A lip seal of 43 × 55 × 7 mm turns with a robot's float round a fixed 40 mm aluminium axle, at 150 rpm and in gritty water, and needs a hard surface to run on. This sleeve sits on the axle against the outer face of a bearing's inner ring; from that face the seal covers 4 to 11 mm, and a shield of 40.2 mm bore, with its retaining ring, begins at 13 mm. The sleeve must not turn or leak on the axle, has to pass up to 325 N of thrust from bearing to shield, and lets the seal be pushed on from the shield's end without harm to its lips; 24 are needed a year.

Grit caught under a lip soon cuts a groove in aluminium. A separate sleeve of 420 stainless can be hardened, and replaced without a new axle.

Bearing and shield set its length at 13 mm, seal and axle its wall at 1.5 mm. It is turned with stock, hardened, then ground inside and out, since a wall this thin moves in hardening. The outside is plunge ground to Ra 0.4, because a feed spiral would pump water past the lip.

The bore is 39.96 mm, a press fit of 0.04 mm. At most that stretches the sleeve by 0.04 / 40 × 200,000 = 200 MPa, which hardened 420 bears easily. A 0.3 mm chamfer starts it on the axle.

At the shield's end a 20° cone falls to 41 mm and opens the lips as the seal goes on. It is 2.7 mm long, which leaves 10.3 mm of full diameter under them. But a 43 mm seal wants a cone that starts near 39.5 mm, which is less than the sleeve's own bore, so on the cone alone the lips could catch on the 41 mm edge. The seal is therefore fitted over a thimble of turned acetal, and one thimble serves every sleeve. It slips over the axle's end, is held against the sleeve and carries the greased lips past that edge. It is 41.2 mm outside and 40.1 mm inside, so even when its play lets it sit 0.05 mm to one side, it stands 0.05 mm proud of the edge all round. The axle runs on for 78 mm past the sleeve, so the thimble is bored 79 mm deep, and its solid nose tapers to 39 mm beyond that. The end face still bears on the shield with 51 mm², from 40.2 to 41 mm, so 325 N makes only 6.4 MPa.

The part in CadQuery (millimetres):

```python
"""Seal track."""

from math import radians, tan
import cadquery as cq

BORE_LEAD_IN = 0.3
MAIN_BEARING = (40, 52, 7)
MAIN_BEARING_AT = 245
MAIN_SEAL = (43, 55, 7)
TRACK_END = 265
TRACK_PRESS = 0.04
SEAL_LEAD_ANGLE = 20
TRACK_LEAD_D = 41  # the bore allows no less, so a fitting thimble carries the seal's lips past this edge


def lead_cone(d, small):
    """The length of the cone that leads a seal's lip from the small diameter up to its track."""
    return (d - small) / 2 / tan(radians(SEAL_LEAD_ANGLE))


def track_section(stock=0):
    """Outside and bore of the seal's sleeve, with stock a side for grinding."""
    r, bore = MAIN_SEAL[0] / 2, (MAIN_BEARING[0] - TRACK_PRESS) / 2 - stock
    outside = [(r + stock, 0), (r + stock, TRACK_LENGTH - lead_cone(2 * (r + stock), TRACK_LEAD_D)), (TRACK_LEAD_D / 2, TRACK_LENGTH)]
    return outside, [(bore + stock + BORE_LEAD_IN, 0), (bore, stock + BORE_LEAD_IN), (bore, TRACK_LENGTH)]


MAIN_BEARING_TO = MAIN_BEARING_AT + MAIN_BEARING[2]
TRACK_LENGTH = TRACK_END - MAIN_BEARING_TO

outside, bore = track_section()
result = (
    cq.Workplane("XZ")
    .polyline([*outside, *reversed(bore)])
    .close()
    .revolve(360, (0, 0), (0, 1))
)
```
